To stop a cabinet door at 110 degrees, a link must join a fixed pivot in the body to a runner in a track on the door. From the door's hinge axis, with the door shut: the pivot is 100 inboard and 3 behind, a bush of 8 mm diameter with 4.2 mm between its flange and a washer; the runner, another 8 mm bush held by an M4 screw that reaches 4.3 mm beyond it, moves parallel to the door, also 3 behind the axis, and its centre can go from 293.3 to 130.3 inboard, where the track's end stops it. Foam lies 9 mm in front of that line, a 50 N push on the open door's edge pulls the runner, 2.1 mm off the link's face, with 50 x 391/64 = 305 N, and 2,000 a year go into dusty, sometimes splashed rooms.

The link's length sets the angle at which the door stops. With the door at 110 degrees and the runner at the track's end, pivot and runner are 190 mm apart, so that is the distance between the two holes. With the door shut the runner then stands 290 from the hinge axis, 3.3 short of the track's other end, so it doesn't hold the door open.

A flat bar with round ends is enough, laser cut from DC01. It is 16 wide, which stays 1 mm clear of the foam. The runner's pull bends it most beside the thread: 305 x 4.1 / (12 x 4²/6) = 39 MPa.

Strength therefore doesn't set the thickness. The thread does: 4 mm gives the M4 screw nearly six turns without a nut, and leaves 0.2 of end play on the pivot. I plate it with zinc, because powder, about 0.08 thick, would use up most of the 8.2 mm eye's play.

CAD program (OpenSCAD, mm):

```openscad
// Stay arm. Its eye, at the origin, turns on one bush; the other is screwed to its far end.

$fn = 96;

STAY = 190;
STAY_WIDTH = 16;
STAY_THICK = 4;
STAY_PLAY = 0.2;
BUSH = 8;
eps = 0.01;

difference() {
    linear_extrude(STAY_THICK)
        hull()
            for (x = [-STAY, 0])
                translate([x, 0])
                    circle(d = STAY_WIDTH);

    translate([0, 0, -eps])
        cylinder(d = BUSH + STAY_PLAY, h = STAY_THICK + 2 * eps);

    translate([-STAY, 0, -eps])
        cylinder(d = 4, h = STAY_THICK + 2 * eps);  // tapped M4
}
```
